This cross wall joins a steam oven's chamber (718 wide inside, floor at 77, ceiling at 487) to its casing, 887.6 wide inside with a 1.2 floor; trays 600 wide pass through it, and a seal clips on the opening's edge. Heights count from the casing's underside, x from the centreline. The header's underside is at 640.8, with M6 screws at x ±370, 17 behind the face. Hinge screws M5 enter tapped backing plates at x -431 and -375, heights 12 and 505.5. At the right come a strike 16 x 8 (407, 214), a switch of 16 (420, 400) with M4 screws 17 above and below, in closed clinch nuts for 6.35 holes, and buffers for 8 holes (420, 130 and 300). A harness grommet of 25 (-200, 604) and cooling air pass above the chamber. A hinge pulls up to 520 N. 300 a year, at 250 °C.

Steam and cleaning water reach this wall, and it is welded to the chamber, so I use 304 sheet, 1.2 thick, laser-cut and folded. Flanges of 20 at the sides lap the casing for welding, and one of 30 on top carries the header's two clinch nuts. They also stiffen a sheet that is nearly half hole.

The opening is 698 wide, from 87 to 460, with 15 corner radii that the seal can follow. That leaves a lip of 10 inside the chamber at the sides and floor, and 27 at the top, for the seal to grip.

The hinge holes are 6.6 for M5 screws, so the screws pass freely even if a backing plate is welded on slightly off; the plates spread the pull. The strike's slot is 16.6 x 8.8, which leaves it free to slide when it is adjusted. Twelve slots of 60 x 6 above the chamber let cooling air through. The lower corners of the side flanges are cut away to clear the casing's bends.

The model, in CadQuery:

```python
"""Oven front frame."""

import math
import cadquery as cq

WIDTH = 890
SHEET = 1.2
FRONT = 72  # face of the front frame
INNER_W = WIDTH - 2 * SHEET
FLANGE = 20
TOP_FLANGE = 30
HEADER_SCREWS = [(x, FRONT + 17) for x in (-370, 370)]  # they hold the header down on the top flange
VENT_SLOT = (60, 6)
VENT_PITCH = (75, 14)
VENT_X = 300
M6_CLEAR = 6.6
M4_BLIND = 6.35
M6_CLINCH = 8.7
TRAY_L = 600
POST_L = 55
RUNNER_X = TRAY_L / 2 + 1.5
RACK_X = RUNNER_X + SHEET
CHAMBER_X = RACK_X + SHEET + POST_L
FLOOR = 77
MOUTH_LIP = 10
MOUTH_W, MOUTH_R = 2 * (CHAMBER_X - MOUTH_LIP), 15
BUFFER_HOLE = 8
BUSH_FLANGE = 1
HINGE_SCREW_Z = 19
BACKER_X = -403
HINGE_SCREWS = (-28, 28)
LATCH_Z = 214
STRIKE_X = 399
STRIKE_W = 16
STRIKE_T = 8
SWITCH_X = 420
SWITCH_Z = 400
SWITCH_D = 16
SWITCH_SCREW = 17
GROMMET_X, GROMMET_DROP, GROMMET_D = -200, 38, 25
HEIGHT = 642
DOOR = (32, 485)
MOUTH = 460
BUFFERS = [(420, 130), (420, 300)]

# The faces of the two hinge brackets that look at the door, and the way from the door to each.
HINGE_LEVELS = (DOOR[0] - BUSH_FLANGE, -1), (DOOR[1] + BUSH_FLANGE + 0.5, 1)
hinge_screws = [(BACKER_X + x, z + way * HINGE_SCREW_Z) for z, way in HINGE_LEVELS for x in HINGE_SCREWS]
frame_screws = [(SWITCH_X, SWITCH_Z + z) for z in (-SWITCH_SCREW, SWITCH_SCREW)]

upright = cq.Workplane("XZ", origin=(0, FRONT, 0))  # x across, y up


def opening(width, low, high, radius, x=0):
    """A round-cornered cutter through the front sheet."""
    return (
        cq.Workplane("XZ", origin=(x, FRONT, (low + high) / 2))
        .rect(width, high - low)
        .extrude(-SHEET)
        .edges("|Y")
        .fillet(radius)
    )


# The front sheet with its two side flanges
r = 2 * SHEET  # outside radius of the bends
top = HEIGHT - SHEET
wall_h = top - r - SHEET
inside = (
    cq.Workplane("XY", origin=(0, FRONT + SHEET, SHEET))
    .box(INNER_W - 2 * SHEET, FLANGE, wall_h, centered=(True, False, False))
    .edges("|Z and <Y")
    .fillet(r - SHEET)
)
wall = (
    cq.Workplane("XY", origin=(0, FRONT, SHEET))
    .box(INNER_W, FLANGE, wall_h, centered=(True, False, False))
    .edges("|Z and <Y")
    .fillet(r)
    .cut(inside)
)

# The top flange, which carries the header
y, z = FRONT + r, top - r  # centre of its bend
c = math.sqrt(0.5)
top_flange = (
    cq.Workplane("YZ")
    .moveTo(FRONT, z)
    .threePointArc((y - r * c, z + r * c), (y, top))
    .lineTo(FRONT + TOP_FLANGE, top)
    .lineTo(FRONT + TOP_FLANGE, top - SHEET)
    .lineTo(y, top - SHEET)
    .threePointArc((y - SHEET * c, z + SHEET * c), (FRONT + SHEET, z))
    .close()
    .extrude(INNER_W / 2 - r, both=True)
)
frame = wall.union(top_flange)

for side in (-1, 1):  # clear of the shell's bends
    frame = frame.cut(
        cq.Workplane("XY", origin=(side * (INNER_W / 2 - 3 * SHEET + WIDTH / 2), FRONT, 0))
        .box(WIDTH, FLANGE, 3 * SHEET, centered=(True, False, False))
    )

frame = (
    frame.copyWorkplane(cq.Workplane("XY", origin=(0, 0, HEIGHT)))
    .pushPoints(HEADER_SCREWS)
    .circle(M6_CLINCH / 2)
    .cutBlind(-3 * SHEET)
)

# Openings in the front sheet
frame = frame.cut(opening(MOUTH_W, FLOOR + MOUTH_LIP, MOUTH, MOUTH_R))
frame = frame.cut(
    opening(STRIKE_W + 0.6, LATCH_Z - STRIKE_T / 2 - 0.4, LATCH_Z + STRIKE_T / 2 + 0.4, 0.2, STRIKE_X + STRIKE_W / 2)
)

for d, points in [
    (GROMMET_D, [(GROMMET_X, HEIGHT - GROMMET_DROP)]),
    (M6_CLEAR, hinge_screws),
    (M4_BLIND, frame_screws),
    (SWITCH_D + 0.4, [(SWITCH_X, SWITCH_Z)]),
    (BUFFER_HOLE, BUFFERS),
]:
    frame = frame.cut(upright.pushPoints(points).circle(d / 2).extrude(-SHEET, combine=False))

vents = (
    cq.Workplane("XZ", origin=(VENT_X, FRONT, HEIGHT - 50))
    .rarray(*VENT_PITCH, 3, 4)
    .slot2D(*VENT_SLOT)
    .extrude(-SHEET)
)

result = frame.cut(vents)
```
